A robot's turntable needs a fixed mark on its base, so that a fitter can find the zero of the vertical axis after a motor change.

- The mark stands on a horizontal iron wall, 11 mm thick, with an M10 thread right through it. The wall can be reached from below.
- 92 mm above the wall's top face sweeps the underside of the turntable. At zero, a 5 mm hole in it stands exactly over the thread's axis, 292 mm from the turning axis.
- The fitter sights down that hole. The mark must end within 10 mm of the turntable and never touch it.
- One motor turn moves the turntable by 3.1°. The mark only has to pick the right turn.
- Wet, dusty shop floor; occasional knocks.
- 1,000 a year.

One motor turn is 3.1°, or 16 mm at a radius of 292 mm, so a sighted point is accurate enough and needs no gauge. I turn it from C45 bar and paint it.

It stands 86 mm high, which leaves 6 mm under the turntable. The body tapers from 25 mm at the foot to 5 mm at the top: the top matches the sighting hole, and the wide foot resists knocks. A 2 mm collar seats on the wall.

The M10 stud is 11 mm long, flush with the wall's far side, with a 7.6 mm neck under the collar so that the thread can run out and the collar seats. A cone offers no grip for a spanner, so a 5 mm hexagon is broached into the stud's end and the pointer is tightened from below. The hole is 1 mm deeper than the hexagon, for the chips.

The part in CadQuery (millimetres):

```python
"""Pointer."""

import math
import cadquery as cq

# the (r, z) outline, with its chamfers
POINTER = [
    (4.5, -11), (5, -10.5), (5, -3.5), (4.5, -3),  # stud
    (3.8, -3), (3.8, 0),  # neck
    (12, 0), (12.5, 0.5), (12.5, 2),  # base
    (2.5, 85.5), (2, 86), (0, 86),  # tip
    (0, -5.5), (2.5, -5.5), (2.5, -10.5), (3, -11),  # bore
]
POINTER_SOCKET = (5, -11, -6.5)  # a hexagon in the stud, reached from inside the base

flats, start, end = POINTER_SOCKET

socket = (
    cq.Workplane("XY", origin=(0, 0, start))
    .polygon(6, flats / math.cos(math.pi / 6))
    .extrude(end - start)
)

pointer = (
    cq.Workplane("XZ")
    .polyline(POINTER)
    .close()
    .revolve(360, (0, 0), (0, 1))
    .cut(socket)
)

result = pointer
```
